Cover for the plugs and backup batteries behind a robot's base.

- Datum: the foot plane, and the middle of the base's rear face (bare metal, 200 wide, 198 high).
- M5 threads in that face, 92 mm either side of the middle, at heights 22, 90 and 186.
- The face has a joint at height 180: above it lies the base's deck, a casting of its own, which has the top pair of threads.
- A connector panel lies on the face: 156 wide, from height 30 to 164. Plugs and cable loops need 85 mm of depth up to height 130, and 66 mm from there to height 146.
- Cables enter through one M40 gland; a closed M12 gland is kept in reserve.
- At the end of the robot's travel a bar passes underneath. Its top is 9.5 mm above the foot plane. The heads of its screws reach 17.5 mm, but stay 101.5 mm or more from the middle.
- It must keep dust out, be earthed through the base, and stand the pull of a thick hose.
- 30 a year.

A hose pulls on this box and it has to conduct, so it is metal. Its shape, with a sloping top and screw flutes, is easily cast: sand-cast A356 with 5 mm walls and a core, milled at the rim.

It is 196 mm wide and 100 deep, with 95 inside. Under the sloping top 85 mm are left up to height 134, and 70 at height 146. Its underside at height 16 clears the passing bar by 6.5 mm, and its sides clear the heads of the bar's screws by 3.5 mm.

Dust and earth ask for different contacts, so the rim has two zones. An inner flange, 6 mm thick, has a seat 2 mm deep for a 3 mm foam gasket, which is squeezed by a third. The seat ends at height 178, below the joint with the deck. Outside it the bare rim meets the base and makes the earth. The mouth, 161 × 143 mm, clears the connector panel.

The six screws lie outside the gasket. Flutes in the walls let a key reach them, on lugs 20 mm thick with milled spots. The M40 gland sits at height 82, the spare one low at the side.

The part in build123d (millimetres):

```python
"""Connector box. X runs across the base's rear face from its middle, Y is the height above the foot plane, and Z the depth behind that face."""

import math
from functools import cache
from typing import NamedTuple
from build123d import *

WAYS = {"+X": (1, 0, 0), "-X": (-1, 0, 0), "+Y": (0, 1, 0), "-Y": (0, -1, 0), "+Z": (0, 0, 1), "-Z": (0, 0, -1)}
PITCH = {3: 0.5, 4: 0.7, 5: 0.8, 6: 1, 8: 1.25, 10: 1.5, 12: 1.75, 16: 2}  # ISO 261, coarse
TAP_DRILL = {3: 2.5, 4: 3.3, 5: 4.2, 6: 5, 8: 6.8, 10: 8.5, 12: 10.2}
CLEARANCE = {3: 3.4, 4: 4.5, 5: 5.5, 6: 6.6, 8: 9, 10: 11, 12: 14, 16: 18}
HEAD = {3: 5.5, 4: 7, 5: 8.5, 6: 10, 8: 13, 10: 16, 12: 18}  # ISO 4762
LEAD_IN = 0.5
STOCK = 3  # on cast faces that are machined
PORT, PORT_PITCH, PORT_THREAD = 10, 1, 11  # M10 x 1, for a DIN 71412 grease nipple or a DIN 906 plug


class Holes(NamedTuple):
    """Like holes in the face that looks toward `side` at `level`; `at` holds their other two coordinates."""
    side: str
    level: float
    at: list
    d: float
    depth: float
    kind: str = "drill"  # drill, flat (bottom), ream, tap, seat (a round pocket that fits), back (faced from behind), port (for grease)
    through: bool = False
    sink: tuple = ()  # counterbore: diameter, depth
    lie: Location = Location()  # of a slanted face

    def spots(self, lift=0.0):
        """A place for each hole, `lift` above the face, with Z out of the metal."""
        axis, out = "XYZ".index(self.side[1]), Vector(WAYS[self.side])
        across = (0, 1, 0) if axis == 0 else (1, 0, 0)
        return [self.lie * Location(Plane(Vector(*p[:axis], self.level, *p[axis:]) + out * lift, across, out)) for p in self.at]


class Pocket(NamedTuple):
    """A milled recess in the face that looks toward +Z or -Z of `plane`, at `level`."""
    side: str
    level: float
    outline: Sketch
    depth: float
    plane: Plane = Plane.XY


def cleared(side, level, at, thread, depth, sunk=0):
    return Holes(side, level, at, CLEARANCE[thread], depth, "drill", True, (HEAD[thread] + 1, sunk) if sunk else ())


def row(pitch, count, centre=0):
    return [centre + pitch * (k - (count - 1) / 2) for k in range(count)]


def panel(x0, x1, y0, y1, radius=0):
    with BuildSketch() as outline:
        with Locations(((x0 + x1) / 2, (y0 + y1) / 2)):
            Rectangle(abs(x1 - x0), abs(y1 - y0))
        if radius:
            fillet(outline.vertices(), radius)
    return outline.sketch


def square(side, radius=0):
    return panel(-side / 2, side / 2, -side / 2, side / 2, radius)


def shape(points, radius=0):
    turning = sum(a[0] * b[1] - a[1] * b[0] for a, b in zip(points, [*points[1:], points[0]]))
    with BuildSketch() as outline:
        Polygon(*(points if turning > 0 else points[::-1]), align=None)
        if radius:
            fillet(outline.vertices(), radius)
    return outline.sketch


BOX_PROFILE = [(0, 16), (0, 192), (18, 191), (100, 130), (100, 19)]  # depth behind the base, height
BOX_W, BOX_WALL, BOX_DEPTH, BOX_LUG, GLAND_Z = 196, 5, 100, 20, 82
BOX_FLUTES = {22: (0, 28), 90: (84, 96), 186: (180, 208)}  # by each screw's height, its flute from and to; the top pair go into the deck
BOX_BOLTS = [(y, z) for z in BOX_FLUTES for y in row(184, 2)]
BOX_FLANGE_T, BOX_MOUTH = 6, panel(*row(161, 2), 28, 171, 4)
GASKET_SEAT = Pocket("-Z", 0, panel(*row(175, 2), 21, 178, 11), 2)
SPARE_GLAND_AT, SPARE_GLAND_D = (-60, 40), 12
BOX_HOLES = {
    "bolts": cleared("-Z", 0, BOX_BOLTS, 5, BOX_LUG),
    "spots": Holes("+Z", BOX_LUG, BOX_BOLTS, 10, 2, "flat"),
    "spare gland": Holes("+Z", BOX_DEPTH, [SPARE_GLAND_AT], SPARE_GLAND_D + 0.5, BOX_WALL, through=True),
    "gland": Holes("+Z", BOX_DEPTH, [(0, GLAND_Z)], 40.5, BOX_WALL, "flat", True)}
SIDES = {"+Z": 1, "-Z": -1}
CUT = Mode.SUBTRACT
ALONG_X = Plane.YZ  # a sketch's x and y are Y and Z
FAR = 1000


def slab(outline, low, high, mode=Mode.ADD, plane=Plane.XY, taper=0):
    """Extrudes an outline between two levels of a plane."""
    extrude(plane.offset(low) * outline, amount=high - low, dir=plane.z_dir, taper=taper, mode=mode)


def turned(profile, mode=Mode.ADD, plane=Plane.XY):
    """Revolves (radius, level) points about a plane's normal."""
    revolve(plane.location * (Plane.XZ * shape(profile)), Axis(plane.origin, plane.z_dir), mode=mode)


def face_off(side, level):
    """Takes away the stock beyond a machined face."""
    beyond = Holes(side, level, [(0, 0)], 0, 0).spots()[0]
    slab(square(4 * FAR), 0, FAR, CUT, Plane(beyond))


def hole_profile(holes):
    radius, depth = holes.d / 2, holes.depth
    mouth, floor = [(radius, 0)], [(radius, -depth), (0, -depth)]
    if holes.sink:
        mouth = [(holes.sink[0] / 2, 0), (holes.sink[0] / 2, -holes.sink[1]), (radius, -holes.sink[1])]
    if holes.kind == "seat":
        mouth = [(radius + LEAD_IN, 0), (radius, -LEAD_IN)]
    if holes.kind in ("tap", "ream", "port") and not holes.through:
        pilot, end = pilot_hole(holes)
        depth = PORT_THREAD if holes.kind == "port" else depth
        floor = [(radius, -depth), (pilot / 2, -depth), (pilot / 2, -end), (0, -end - 0.3 * pilot)]
    return [(0, 0), *mouth, *floor]


def pilot_hole(holes):
    """Diameter and depth that are drilled ahead of a tap or reamer."""
    if holes.kind == "tap":
        return TAP_DRILL[holes.d], holes.depth + 2 * PITCH[holes.d]
    if holes.kind == "port":
        return PORT - PORT_PITCH, holes.depth
    return (holes.d - 0.2 if holes.d <= 13 else round(holes.d, 1) - 0.5), holes.depth + 1


def machine(*features):
    """Cuts holes, seats and pockets."""
    for feature in features:
        if isinstance(feature, Pocket):
            slab(feature.outline, *sorted((feature.level, feature.level - SIDES[feature.side] * feature.depth)), CUT, feature.plane)
            continue
        with BuildPart(mode=Mode.PRIVATE) as cutter:
            turned(hole_profile(feature))
        with Locations(*feature.spots()):
            add(cutter.part, mode=CUT)


def box_body(inset, low):
    """The connector box, or the room in it: drawn along +Z, with a sloping top."""
    (_, bottom), (_, top), knee, brow, _ = BOX_PROFILE
    drop = inset * math.hypot(1, (knee[1] - brow[1]) / (brow[0] - knee[0]))
    with BuildPart() as body:
        slab(panel(*row(BOX_W - 2 * inset, 2), bottom + inset, top - inset), low, BOX_DEPTH - inset, taper=1.5)
        slope = [(knee[1] + t * (brow[1] - knee[1]) - drop, knee[0] + t * (brow[0] - knee[0])) for t in (-0.2, 1.2)]
        slab(shape([*slope, (slope[0][0], slope[1][1])]), -FAR, FAR, CUT, ALONG_X)
        fillet([e for e in body.edges() if e.center().Z > low + 1], 9 - inset)
    return body.part


@cache
def box_skin():
    """As cast, parted at its rim, with a flute for each screw."""
    with BuildPart() as skin:
        add(box_body(0, -STOCK))
        for y, z in BOX_BOLTS:
            slab(panel(y * 0.94, y * 1.3, *BOX_FLUTES[z], 5), BOX_LUG, BOX_DEPTH + 1, CUT, taper=-1.5)
    return skin.part


@cache
def box_core():
    with BuildPart() as core:
        add(box_body(BOX_WALL, BOX_FLANGE_T))
        for y, z in BOX_BOLTS:
            low, high = BOX_FLUTES[z]
            slab(panel(y * 0.89, y * 1.3, low - BOX_WALL, high + BOX_WALL, 9), -STOCK - 1, BOX_DEPTH, CUT, taper=-1.5)
        slab(BOX_MOUTH, -STOCK, BOX_FLANGE_T)
        extrude(Pos(0, 0, -STOCK) * panel(-70, 70, 40, 170, 10), amount=25, dir=(0, 0, -1), taper=3)
    return core.part


with BuildPart() as box:
    add(box_skin())
    add(box_core(), mode=CUT)
    face_off("-Z", 0)
    machine(GASKET_SEAT, *BOX_HOLES.values())

result = box.part
```
